Two steel tubes, one above the other, form the beam of a CNC router. Eight upright frames join them; this part ties the frames together so that the tubes bend as one. The same piece is used on the beam's front and on its underside.

Requirements:
- The beam is 1435 long. Measured from its end, the frames' middles lie at 7 and then every 203. Each offers a flat seat 14 wide.
- Each seat has two captive M5 lock nuts, 54 apart across the beam, that start 16 below the seat and are 6.2 high. The screws are M5 x 30, and must pass through the nut.
- On the front, the tubes' clamps leave a space 75 wide, centred on the nuts.
- Shear along the beam's height: 80 N.
- The beam is lifted by small motors, so mass counts.
- Dry workshop; 2,000 a year.

Stiffness in its own plane is what counts here, and the load is small. A flat board does it: 6 mm MDF, routed and painted.

At 74 wide it nearly fills the 75 between the clamps. The mean shear is 80 / (74 x 6) = 0.18 MPa. It weighs about 0.48 kg at 750 kg/m³; the same strip in aluminium would weigh 1.7 kg, and the motors would lift that whenever the beam rises.

The screws also limit the thickness: 30 - 16 - 6.2 leaves 7.8 at most, so a 6 mm board lets the thread stand 1.8 out of the nut.

Sixteen 5.5 holes, in eight pairs 54 apart, match the frames. The board runs the beam's full length, which leaves 7 mm from the last holes' middles to the end. There are no cut-outs, as they would weaken the web between frames.

The part in CadQuery (millimetres):

```python
"""Strut. x runs along the beam from its middle, y across the board from its middle; z = 0 is the outer face, under the screws' heads, and z = -6 lies on the frames' seats."""

import cadquery as cq

BOTH = (1, -1)
M5_HOLE = 5.5
BEAM_L = 1435
BRACE_T = 14
BRACES = [(k - 3.5) * (BEAM_L - BRACE_T) / 7 for k in range(8)]
STRUT_W = 74
STRUT_T = 6
STRUT_HOLES = 27


def strut_seats(xs):
    return [(x, s * STRUT_HOLES) for x in xs for s in BOTH]


strut = (
    cq.Workplane("XY")
    .rect(BEAM_L, STRUT_W)
    .extrude(-STRUT_T)
    .pushPoints(strut_seats(BRACES))
    .circle(M5_HOLE / 2)
    .cutBlind(-STRUT_T)
)

result = strut
```
